This member props the floor of a simulator cabin between a lengthwise girder and the sloping side of the floor frame. Measured along its centreline from the girder's face, the frame's inner face is 861 mm away, and that face is turned 30° in plan from square. The frame there offers an 80 × 40 mm beam, flush with the floor's underside, and below it an 8 mm web, open here except for a 13 mm top strip and a post. Floor sheet 5 mm thick is welded on top. The space below is free for 235 mm. Reckon with 12.8 kN spread along it, a quarter of the 2,000 kg payload in a hard stop. All neighbours are welded aluminium. We build four a year.

A straight member with two plain ends needs no more than a saw, so I take stock box tube in 6061-T6, which welds to the aluminium around it. One end is square for the girder. The other has a 30° mitre, so that it lies flat on the frame without a filler piece.

The tube is 60 mm wide, 80 mm high and 5 mm thick, set upright because the load is vertical. The spread load gives 12.8 × 0.861 / 8 = 1.38 kN m. With a section modulus of 28,300 mm³ that is 49 MPa, moderate even beside the welds. The 80 mm height reaches below the frame's 40 mm beam, so the end also meets the web's top strip and post. The flat 60 mm top gives the floor sheet a wide seat for its welds.

CAD program (build123d, mm):

```python
"""Cross joist."""

import math
from collections import namedtuple
from build123d import *

Section = namedtuple("Section", "w h wall")  # box tube, w in the plane of its mitres; round tube has no h
Member = namedtuple("Member", "section plane length start end")  # a sawn length along its plane's x, with its mitres


def polar(radius, angle):
    return radius * math.cos(math.radians(angle)), radius * math.sin(math.radians(angle))


def spun(point, angle):
    return Vector(point).rotate(Axis.Z, angle)


UP = Vector(0, 0, 1)
FRAME = Section(80, 40, 5)
JOIST = Section(60, 80, 5)
TUBE_R = 3  # corners of box tube
DECK_TOP = -365
DECK_A = Vector(1460, 90)  # a corner of the floor frame, on its beams' centrelines, from the cabin's middle
DECK_R = spun(DECK_A, -60).X
JOIST_X = 220
CROSS_JOIST_Y = (-350, 120)
JOIST_T = 15


def tube_sketch(section, plane):
    with BuildSketch(plane) as sketch:
        if section.h:
            RectangleRounded(section.w, section.h, TUBE_R)
            Rectangle(section.w - 2 * section.wall, section.h - 2 * section.wall, mode=Mode.SUBTRACT)
        else:
            Circle(section.w / 2)
            Circle(section.w / 2 - section.wall, mode=Mode.SUBTRACT)
    return sketch.sketch


def member(section, a, b, first=UP, last=UP):
    """The tube from a to b whose end faces are square to first and last."""
    along = (b - a).normalized()
    leans = [n - along * n.dot(along) for n in (first, last)]
    lean = max(leans, key=lambda v: v.length)
    across = lean.normalized() if lean.length > 1e-6 else UP.cross(along) if abs(along.Z) < 0.5 else Vector(0, 1, 0)
    mitres = [math.degrees(math.atan(-n.dot(across) / n.dot(along))) for n in (first, last)]
    return Member(section, Plane(a, along, along.cross(across)), (b - a).length, *mitres)


def edge_x(radius, azimuth, y):
    """Where the line at y meets a frame's side that is square to that azimuth."""
    c, s = polar(1, azimuth)
    return (radius - y * s) / c


JOIST_Z, FRAME_IN = DECK_TOP - JOIST.h / 2, FRAME.w / 2
CROSS_JOISTS = [member(JOIST, Vector(JOIST_X + JOIST_T / 2, y, JOIST_Z), Vector(edge_x(DECK_R - FRAME_IN, 30, y), y, JOIST_Z), Vector(1, 0), spun((1, 0), 30))
                for y in CROSS_JOIST_Y]
cut = CROSS_JOISTS[0]

with BuildPart() as part:
    extrude(tube_sketch(cut.section, Plane.YZ.offset(-cut.section.w)), cut.length + 2 * cut.section.w, dir=(1, 0, 0))
    split(bisect_by=Plane((0, 0, 0), z_dir=(1, -math.tan(math.radians(cut.start)), 0)), keep=Keep.TOP)
    split(bisect_by=Plane((cut.length, 0, 0), z_dir=(1, -math.tan(math.radians(cut.end)), 0)), keep=Keep.BOTTOM)

result = part.part
```
